- Fixed half of a hinge, the same for all ailerons, elevators and rudders of a drone.
- Datum: the hinge line. A 3 mm aluminium rod lies on it and turns with the surface, 25° each way.
- The bracket is glued into a plywood web, 4 mm thick, whose rear face stands 10 mm ahead of the line. It can be put in from the front while the web is still loose; once the web is built in, at least 11 mm of height is free there, and 21 mm of length, up to a cable conduit.
- The surface's round nose has a radius of 5.8 mm or more, with a gap 11 mm wide for the bracket.
- Where a hinge locates its surface, the parts beside the bracket stand 3.6 mm apart.
- Worst load: 106 N straight aft, from a servo stalled at full travel, and about 11 N up or down.
- Dust and rain; nobody will oil it.
- 960 a year.

At 960 a year I want a flat part with no second operation. Laser-cut phenolic laminate gives that, and an aluminium rod can turn in it dry. At 3 mm thick it leaves 0.3 mm on each side at the locating hinge.

The eye is 6.6 mm across round a 3.2 mm hole, so 1.7 mm remains on each side. The 106 N pull then gives 106 / (2 × 1.7 × 3) = 10 MPa. The same 6.6 mm makes the neck, which stays inside the smallest nose.

I do not trust glue alone against a pull straight out of the web. Ahead of it the neck widens to a head 10 mm high and 8 mm long. The bracket goes in from the front, and the head bears on the wood with 0.1 mm of epoxy between, so the pull presses the joint together.

The part in CadQuery (millimetres):

```python
"""Hinge bracket."""

import cadquery as cq

BOND = 0.1
PLY = 4
WEB_OFFSET = 10
HINGE_ROD = 3
BRACKET = 3
BRACKET_NECK = 6.6
BRACKET_HEAD = (8, 10)

neck_length = WEB_OFFSET + PLY + 1

bracket = (
    cq.Workplane("XY")
    .circle(BRACKET_NECK / 2)
    .extrude(BRACKET)
    .union(
        cq.Workplane("XY")
        .center(-neck_length / 2, 0)
        .rect(neck_length, BRACKET_NECK)
        .extrude(BRACKET)
    )
    .union(
        cq.Workplane("XY")
        .center(-WEB_OFFSET - PLY - BOND - BRACKET_HEAD[0] / 2, 0)
        .rect(*BRACKET_HEAD)
        .extrude(BRACKET)
    )
    .cut(cq.Workplane("XY").circle(HINGE_ROD / 2 + 0.1).extrude(BRACKET))
)

result = bracket
```
